Hung from the lower end of a pool cleaner's wall guard, this pendulum carries a steel slug, 22 mm across, 17 long and 52 g, that helps to right the machine. From the 3 x 14 mm pin on which it swings, through a lug 5.6 mm wide and 9 mm across, the guard's rim (8.6 mm deep) lies 16 mm outward and 11 mm below, and a spoke up to 5 mm wide runs inward at the same depth, so it must hang down inside the rim and astride the spoke; a lid with a 23.4 mm spigot, 1.2 deep, closes over the slug for good. The guard jerks ten times a second under chlorinated water, and 20,000 are called for yearly.

The pendulum has to pass a spoke and still keep the slug on the centre line, so its stem is a fork. The slot is 6.6 mm wide at the pin, 0.5 mm clear of the lug on each side. A 2.4 mm web ties the legs together from 24 mm below the pin, under the spoke. The stem is 10 mm wide and rests on the rim, and the web meets the spoke at the other end of its swing.

The slug sits 57 mm below the pin, in a round pocket 18.7 mm deep, which leaves 0.5 mm under the lid. The mouth is 23 mm across, so the lid's spigot melts 0.2 mm into it all round when welded.

PP weighs almost nothing in water, so the slug does the work: 0.44 N. The pin is pressed into 2.8 mm holes in both legs. The piece is injection moulded, parted through the stem, with a slide for the fork.

The part in FreeCAD (millimetres):

```python
"""Counterweight. Hangs by its fork from the pin at the origin."""

import math

import FreeCAD as App
import Part
from FreeCAD import Vector

PLAY = 0.25
DRAFT = 1
SLUG_D = 22
SLUG_L = 17
SLUG_PLAY, POD_R, LID_T, LID_SPIGOT = 0.5, 13.2, 1.8, 1.2
PIN_D = 3
PIN_L = 14
PIN_GRIP = 0.2
STEM_L, STEM_W, KNOB_D, FORK_GAP, STEM_WEB_DROP, STEM_WEB_T = 57, 10, 15, 6.6, 24, 2.4
POD_BORE_R = SLUG_D / 2 + PLAY
POD_MOUTH_R = POD_BORE_R + PLAY
POD_DEPTH = SLUG_L + LID_SPIGOT + SLUG_PLAY
BOB_Y = (POD_DEPTH + POD_R - POD_BORE_R + LID_T) / 2


def turned(points):
    """A solid of revolution about z, from its half section (radius, height)."""
    section = [Vector(r, 0, h) for r, h in points]
    face = Part.Face(Part.makePolygon(section + section[:1]))
    return face.revolve(Vector(0, 0, 0), Vector(0, 0, 1), 360)


def block(*rows):
    """A drafted block through rectangles (z, x0, x1, y0, y1)."""
    wires = []
    for z, x0, x1, y0, y1 in rows:
        corners = [Vector(x0, y0, z), Vector(x1, y0, z), Vector(x1, y1, z), Vector(x0, y1, z)]
        wires.append(Part.makePolygon(corners + corners[:1]))
    return Part.makeLoft(wires, True, True)


def stem_outline(y, inset):
    """The outline of knob and stem at y, drawn in by inset."""
    radius = KNOB_D / 2 - inset
    half = STEM_W / 2 - inset
    bottom = -STEM_L + inset
    neck = -math.sqrt(radius ** 2 - half ** 2)
    a, b = Vector(-half, y, bottom), Vector(half, y, bottom)
    c, d = Vector(half, y, neck), Vector(-half, y, neck)
    return Part.Wire([
        Part.LineSegment(a, b).toShape(),
        Part.LineSegment(b, c).toShape(),
        Part.Arc(c, Vector(0, y, radius), d).toShape(),
        Part.LineSegment(d, a).toShape(),
    ])


def stem():
    """Knob and stem, drafted both ways from the middle."""
    depth = PIN_L / 2
    inset = depth * math.tan(math.radians(DRAFT))
    front, back = [Part.makeLoft([stem_outline(0, 0), stem_outline(y, inset)], True) for y in (-depth, depth)]
    return front.fuse(back).removeSplitter()


def fork_slot():
    """The room between the stem's two legs, less the web that ties them."""
    half, web, bottom = FORK_GAP / 2, STEM_WEB_T / 2, -STEM_L
    slot = block((bottom, -KNOB_D, KNOB_D, 0.55 - half, half - 0.55), (KNOB_D, -KNOB_D, KNOB_D, -half - 0.15, half + 0.15))
    return slot.cut(block((bottom, -web - 0.4, web + 0.4, -KNOB_D, KNOB_D), (-STEM_WEB_DROP, -web, web, -KNOB_D, KNOB_D)))


def bob():
    """The counterweight's slug pocket from outside, along y."""
    shape = turned([(0, -BOB_Y), (POD_R - 1.2, -BOB_Y), (POD_R, 1.2 - BOB_Y), (POD_R + 0.15, 0), (POD_R, BOB_Y - LID_T), (0, BOB_Y - LID_T)])
    turn = App.Rotation(Vector(1, 0, 0), -90) * App.Rotation(Vector(0, 0, 1), 90)
    return shape.transformed(App.Placement(Vector(0, 0, -STEM_L), turn).toMatrix())


weight = stem().cut(fork_slot())
weight = weight.fuse(bob()).removeSplitter()
weight = weight.cut(Part.makeCone(POD_MOUTH_R, POD_BORE_R, POD_DEPTH, Vector(0, BOB_Y - LID_T, -STEM_L), Vector(0, -1, 0)))
weight = weight.cut(Part.makeCylinder((PIN_D - PIN_GRIP) / 2, 2 * PIN_L, Vector(0, -PIN_L, 0), Vector(0, 1, 0)))

result = weight.removeSplitter()
Part.show(result)
```
